- Datum: the wrist axis of a prosthetic hand, z toward the fingers.
- The part fixes a nylon palm to a steel wrist body and carries the release nut.
- Palm: underside at z 17.5, about 38 mm across, 3.5 mm thick, with a 14.2 mm centre hole. A metal plate lies on it from z 21 to 25, tapped M2.5 in four places at radius 10.
- Wrist body: M12 x 0.75 stud, shoulder at z 10.3, and a 2 mm dowel at radius 7.6, 3 mm deep into this part.
- Nut: M28 x 1 inside, top at z 14 when tight. It rises 1.3 mm to release and must stop there. When raised, its floor is at z 10.2.
- A cable plug 10.5 mm wide passes through the middle.
- Loads: 150 N pull with 4 N m of bending. Sweat.
- Keep it light; 100 a year.

The loads are modest and mass counts, so this is 6061 aluminium, turned and threaded in two chuckings, drilled, and clear anodised against sweat.

A 39 mm flange covers the palm's underside and spreads the clamping over the nylon. Its lower face, at z 15.3, is also the raised nut's stop. A 14 mm spigot centres the palm; it ends at z 20.5, half a millimetre short of the plate, so that the screws clamp nylon and not spigot.

The M28 thread runs out in a 1.5 mm relief, which lets the nut reach the flange. The M12 thread goes right through, and the plug passes it.

Four M2.5 screws enter from below. Their heads sit in counterbores 3.9 mm deep, clear of the nut's floor, with 3.3 mm of metal left above them. The blind dowel hole lies midway between two screws. It is not drilled with the others but last, through wrist body and collar together once they are screwed tight: the thread settles the angle between them, and a hole made beforehand would miss its mate.

CAD program (build123d, mm):

```python
"""Collar."""

import functools
import math
from build123d import *

LEAD_IN = 0.3
BOND = 0.02
PALM_ROWS = [
    (17.5, -19.2, 19.2, -19.2, 19.2, 18.5, 18.5, 0),
    (20, -21.5, 23, -17.4, 18.4, 14, 14.5, 0),
    (23, -26.5, 27.5, -15.6, 17.2, 10, 11, 0),
    (26, -31.5, 31.2, -14.2, 16.2, 6.5, 8.5, 0),
    (29, -35.4, 34.6, -13.3, 15.5, 4.5, 7, 0),
    (35, -37.2, 39, -13, 15, 4, 5.5, 0.4),
    (42, -39, 42, -13, 15, 4, 4.5, 0.9),
    (50, -41, 44, -13, 15, 4, 4.5, 1.4),
    (58, -42.4, 44.6, -13, 15, 4, 4.5, 1.6),
    (68, -43.2, 44.6, -13, 15, 4, 4.5, 1.4),
    (82, -42.6, 44.4, -13, 15, 4, 4.5, 0.6),
    (102, -42.4, 44.2, -13, 15, 4, 4.5, 0),
]
COLLAR_D, COLLAR_Z, COLLAR_EDGE, COLLAR_SPIGOT = 39, 15.3, 0.5, (14, 3)
COLLAR_THREAD = 28
COLLAR_RELIEF = (26.6, 1.5)
COLLAR_BOTTOM = 10.3
COLLAR_SCREW_R = 10
COLLAR_SEAT = (4.8, 3.9)
STUD_D = 12
WRIST_DOWEL = (2, 6)
WRIST_DOWEL_R = 7.6
CLEARANCE = {2: 2.2, 2.5: 2.7}
PALM_BOTTOM = PALM_ROWS[0][0]
AGAINST_Z = Rot(180, 0, 0)


def outline(corners):
    """A face through corners (u, v), or (u, v, r) where the corner is rounded."""
    points = [c[:2] for c in corners]
    if sum(a[0] * b[1] - b[0] * a[1] for a, b in zip(points, points[1:] + points[:1])) < 0:
        points.reverse()
    with BuildSketch() as sketch:
        Polygon(*points, align=None)
        for u, v, r in (c for c in corners if len(c) > 2):
            fillet(sketch.vertices().sort_by_distance((u, v, 0))[0], r)
    return sketch.sketch


def turned(corners):
    """The solid about z of a half section (r, z)."""
    with BuildPart() as part:
        revolve(Plane.XZ * outline(corners), Axis.Z)
    return part.part


def bore(*steps, point=0, lead=0):
    """A stepped hole down from z = 0: steps are (diameter, depth); point is the drill's angle, lead the chamfer of the mouth."""
    corners, top = [(0, 0)], 0
    for d, depth in steps:
        corners += [(d / 2 + lead, 0), (d / 2, -lead)] if lead and not top else [(d / 2, -top)]
        corners.append((d / 2, -depth))
        top = depth
    return turned(corners + [(0, -top - (d / 2 / math.tan(math.radians(point / 2)) if point else 0))])


def collar_section():
    neck, relief, flange, spigot, hole = COLLAR_THREAD / 2, COLLAR_RELIEF[0] / 2, COLLAR_D / 2, COLLAR_SPIGOT[0] / 2, STUD_D / 2
    top = PALM_BOTTOM + COLLAR_SPIGOT[1]
    return [(hole, COLLAR_BOTTOM), (neck - 0.4, COLLAR_BOTTOM), (neck, COLLAR_BOTTOM + 0.4), (neck, COLLAR_Z - COLLAR_RELIEF[1]), (relief, COLLAR_Z - COLLAR_RELIEF[1]), (relief, COLLAR_Z),
            (flange, COLLAR_Z, 2 * COLLAR_EDGE), (flange, PALM_BOTTOM), (spigot, PALM_BOTTOM), (spigot, top - COLLAR_EDGE), (spigot - COLLAR_EDGE, top), (hole, top)]


@functools.cache
def make_collar():
    with BuildPart() as collar:
        revolve(Plane.XZ * outline(collar_section()), Axis.Z)
        chamfer(collar.edges().filter_by(GeomType.CIRCLE).group_by(Axis.Z)[0].sort_by(SortBy.RADIUS)[0], LEAD_IN)
        with Locations(Pos(0, 0, COLLAR_BOTTOM) * AGAINST_Z):
            with PolarLocations(COLLAR_SCREW_R, 4, 45):
                CounterBoreHole(CLEARANCE[2.5] / 2, COLLAR_SEAT[0] / 2, COLLAR_SEAT[1])
            with Locations((0, -WRIST_DOWEL_R)):
                add(bore((WRIST_DOWEL[0] + BOND, WRIST_DOWEL[1] / 2 + 0.5), point=140), mode=Mode.SUBTRACT)
    return collar.part


result = make_collar()
```
